- Holds a hand winch between the two side panels of a server lifter.
- Datum: the winch's drive shaft axis; u across, v up, both in the winch's flat mounting face.
- Panels: inner faces 411 mm apart at v = 0, 4.2 mm closer for every 50 mm lower, each closing in at 12 degrees towards the crank.
- Winch: M8 mounting points at (-86, -135), (-86, 52) and (100, 52), with screws driven from the winch's side. Behind the plate nobody can hold a spanner.
- Standing out of the mounting face: a 12 mm axle end, by 10 mm, at (58.8, -90.6), and the shaft's end, by 2 mm, at (0, 0). Bolt tips end flush at (-62, -15), (-45, -135) and (100, 18).
- Load: rope pull of 2.4 kN along +v, up to 74 mm in front of the mounting face.
- The winch is heavy, and one fitter must be able to start its screws.
- 300 a year.

The rope pulls almost in the plate's plane, so 3 mm S235 is enough if its edges are stiff. I fold it into a channel with 30 mm flanges at top and bottom, its ends cut to the panels' slope with 0.15 mm to spare for welding.

The pull's offset gives 2.4 kN x 74 mm = 178 Nm. Over the 187 mm between upper and lower screws that is 0.95 kN on the lowest one, easy for an M8. The screws run into weld nuts on the back, so no spanner is needed there.

The hole for the axle end is 12.5 mm. The fitter hangs the winch in it by its axle, which then carries the weight. But the winch's bulk lies in front of the plate, and a smooth 10 mm peg can't keep it from tipping off towards the crank. So he holds it against the plate with one hand and starts an upper screw with the other; only when that has caught may he let go. A 300 x 96 mm window clears the shaft's end and saves about 0.7 kg. The 89 mm strip below it would see only some 61 MPa if it carried the whole pull alone.

The part in OpenSCAD (millimetres):

```openscad
/*
Winch plate.

x is u and y is v; z runs along the shaft towards the crank, and the mounting face is at z = -219.94.
*/

$fn = 96;
eps = 0.01;

PANEL = 2.28;
WALL = 3.04;
THICK = 7.94;
MAST_D = 114.3;
TOE_IN = 12;
PANEL_Y = 243;
PANEL_X = MAST_D + PANEL * sin(TOE_IN);
WINCH_TILT = 11.5;
WINCH_X = 495;
MODULE = 2;
PINION_TEETH = 18;
GEAR_TEETH = 90;
DRUM_ANGLE = -57;
CENTRES = MODULE * (PINION_TEETH + GEAR_TEETH) / 2;
DRUM_AT = [CENTRES * cos(DRUM_ANGLE), CENTRES * sin(DRUM_ANGLE)];
FRONT_PLATE_Z = -212;
SPIGOT = 12;
WINCH_BOLTS = [[-62, -15], [-45, -135], [100, 18]];
WINCH_MOUNTS = [[-86, -135], [-86, 52], [100, 52]];

// Half the width over the side panels at x, inset from their outer faces.
function panel_y(x, inset = 0) =
    PANEL_Y - (x - PANEL_X) * tan(TOE_IN) - inset / cos(TOE_IN);

MOUNT_Z = FRONT_PLATE_Z - THICK;
BEND = 2 * WALL;  // outside radius of the bends

// Half the width of the plate between the side panels at v, z on the winch.
function across(v, z) =
    panel_y(WINCH_X - v * sin(WINCH_TILT) + z * cos(WINCH_TILT), PANEL) - 0.15;

// Symmetrical outline between two levels, with half its width at each.
module trapezoid(low, low_half, high, high_half) {
    polygon([[-low_half, low], [low_half, low], [high_half, high], [-high_half, high]]);
}

// Flat web between the bends
module web() {
    v0 = -155 + BEND;
    v1 = 72 - BEND;
    translate([0, 0, MOUNT_Z - WALL])
        linear_extrude(WALL)
            trapezoid(v0, across(v0, MOUNT_Z), v1, across(v1, MOUNT_Z));
}

// Bend and flange at one end
module bent_end(v, inward) {
    start = v + inward * BEND;
    bend_z = MOUNT_Z - BEND;
    foot_z = MOUNT_Z - 30;
    steps = $fn / 4;

    // Bend, lapping into the web and the flange
    rotate([90, 0, 90])
        linear_extrude(2 * across(start, MOUNT_Z), center = true)
            polygon(concat(
                [[v, bend_z - eps]],
                [for (i = [0 : steps]) let (a = 90 * i / steps)
                    [start - inward * BEND * cos(a), bend_z + BEND * sin(a)]],
                [[start + inward * eps, MOUNT_Z], [start + inward * eps, MOUNT_Z - WALL]],
                [for (i = [0 : steps]) let (a = 90 - 90 * i / steps)
                    [start - inward * (BEND - WALL) * cos(a), bend_z + (BEND - WALL) * sin(a)]],
                [[v + inward * WALL, bend_z - eps]]
            ));

    // Flange
    translate([0, max(v, v + inward * WALL), 0])
        rotate([90, 0, 0])
            linear_extrude(WALL)
                trapezoid(foot_z, across(v, foot_z), bend_z, across(v, bend_z));
}

difference() {
    union() {
        web();
        bent_end(-155, 1);
        bent_end(72, -1);
    }

    // Window, spigot holes and mounting holes
    translate([0, 0, MOUNT_Z - WALL - eps])
        linear_extrude(WALL + 2 * eps) {
            translate([0, -18])
                offset(r = 20)
                    square([300 - 2 * 20, 96 - 2 * 20], center = true);
            for (p = concat([DRUM_AT], WINCH_BOLTS))
                translate(p)
                    circle(d = SPIGOT + 0.5);
            for (p = WINCH_MOUNTS)
                translate(p)
                    circle(d = 9);
        }
}
```
